A robotic mower's vision computer gives off 8 W inside a sealed tub. This part closes an opening in the tub's underside and takes the heat outside. Datum: ground under the rear axle; x rearward, y right, z up, mm.
- Tub: underside at z = 82, ending at x = 74. Opening 62 x 76 (x, y), centred on (30, 0). Round it lies a foam gasket 7 wide and 3 thick, to be squeezed to 2. Blind holes for 4.2 screws at (2, ±63) and (58, ±63).
- Computer: flat base 58 x 72, centred on (30, 0), held by 2.9 screws at (30, ±27).
- Room: the battery housing ends at x = -14, and the tail panel's lower edge is at z = 92. Stay within x = 120, y = ±110, and above z = 60.
- No fan; wet clippings and hosing.
- 60,000 a year.

Only still outside air cools it, so area decides. Die-cast A380 gives plate, fins and bosses in one shot. The plate is 3.5 mm thick and about 121 x 196 mm. Eleven fins reach 10.5 mm below it. Together they offer about 0.05 m²; at 8 W/m²K that is 0.4 W/K, a rise of 20 K for 8 W.

The fins run fore and aft at 18 mm pitch. That leaves gaps of about 15 mm, which a hose can clear. They thin toward their tips by 2° a side for the die. Behind the tub the plate turns upward, just under the tail panel's edge, which gains area without losing ground clearance.

Four bosses stand 2 mm above the plate and meet the tub, so they set the gasket's squeeze, whatever the screws' torque. The computer's two screws go into blind bosses, so nothing leaks there. The casting is painted except where the computer sits.

CAD program (CadQuery, mm):

```python
"""Heat sink. Cools the vision computer; its fins show under the tail."""

import math
import cadquery as cq

TAIL_Z0 = 92
FINS, FIN_PITCH, FIN_Z, SINK_END_X = 11, 18, 66, 112
CLEAR = 4.6
BOSS = 9
GASKET_GAP = 2
STERN_Z = 82
COMPUTER_X = 30
COMPUTER_SCREW_Y = 27
SINK_Z, SINK_T, SINK_Y = STERN_Z - GASKET_GAP, 3.5, 98
SINK_SCREWS = [(2, 63), (58, 63)]


def both(*spots):
    """Each spot (x, y, ...) on the left and on the right."""
    return [(x, side * y, *rest) for x, y, *rest in spots for side in (-1, 1)]


def pegs(spots, d, z0, z1, draft=1):
    """Round pins or holes, d across at z0 and narrowing toward z1."""
    return (
        cq.Workplane("XY", origin=(0, 0, z0))
        .pushPoints(spots)
        .circle(d / 2)
        .extrude(z1 - z0, taper=draft)
    )


def under_sink(drop):
    """All that lies under the heat sink's upper face, which rises to the tail."""
    end_x, end_z = SINK_END_X + 16, TAIL_Z0 + 3
    rise = math.atan2(end_z - SINK_Z, end_x - 80)
    bend_x = 80 - 12 * math.tan(rise / 2)
    r = 12 + drop
    return (
        cq.Workplane("XZ")
        .moveTo(-30, SINK_Z - drop)
        .lineTo(bend_x, SINK_Z - drop)
        .tangentArcPoint(
            (bend_x + r * math.sin(rise), SINK_Z + 12 - r * math.cos(rise)),
            relative=False,
        )
        .lineTo(end_x + drop * math.sin(rise), end_z - drop * math.cos(rise))
        .lineTo(end_x + drop * math.sin(rise), 30)
        .lineTo(-30, 30)
        .close()
        .extrude(130, both=True)
    )


# plate
plan = cq.Sketch().rect(SINK_END_X + 9 + 1, 2 * SINK_Y + 1).vertices().fillet(8.5)
sink = (
    cq.Workplane("XY", origin=((SINK_END_X - 9) / 2, 0, 100))
    .placeSketch(plan)
    .extrude(-40, taper=2)
    .intersect(under_sink(0))
    .cut(under_sink(SINK_T))
)

# fins
fin = (
    cq.Workplane("XZ")
    .polyline([
        (-7, 100),
        (-5, FIN_Z),
        (SINK_END_X - 18, FIN_Z),
        (SINK_END_X - 2, TAIL_Z0 - 8),
        (SINK_END_X - 1.5, 100),
    ])
    .close()
    .extrude(130, both=True)
)
fin = fin.edges("|Y").edges("<Z").edges("<X").fillet(3)
fin = fin.edges("|Y").edges("<Z").edges(">X").fillet(6)
fin = fin.intersect(under_sink(SINK_T / 2))
ribs = (
    cq.Workplane("XY", origin=(55, 0, 95))
    .pushPoints([(0, (k - FINS // 2) * FIN_PITCH) for k in range(FINS)])
    .rect(150, 4.6)
    .extrude(FIN_Z - 1 - 95, taper=2)
)
sink = sink.union(ribs.intersect(fin))

# screws to the stern
screws = both(*SINK_SCREWS)
sink = sink.union(pegs(screws, BOSS, SINK_Z, STERN_Z, 3))
sink = sink.cut(pegs(screws, CLEAR + 0.4, SINK_Z - SINK_T, STERN_Z, 3))

# screws of the computer
screws = both((COMPUTER_X, COMPUTER_SCREW_Y))
sink = sink.union(pegs(screws, 7.5, SINK_Z - 2, SINK_Z - 11, 2))
sink = sink.cut(pegs(screws, 2.6, SINK_Z, SINK_Z - 8, 1.5))

result = sink
```
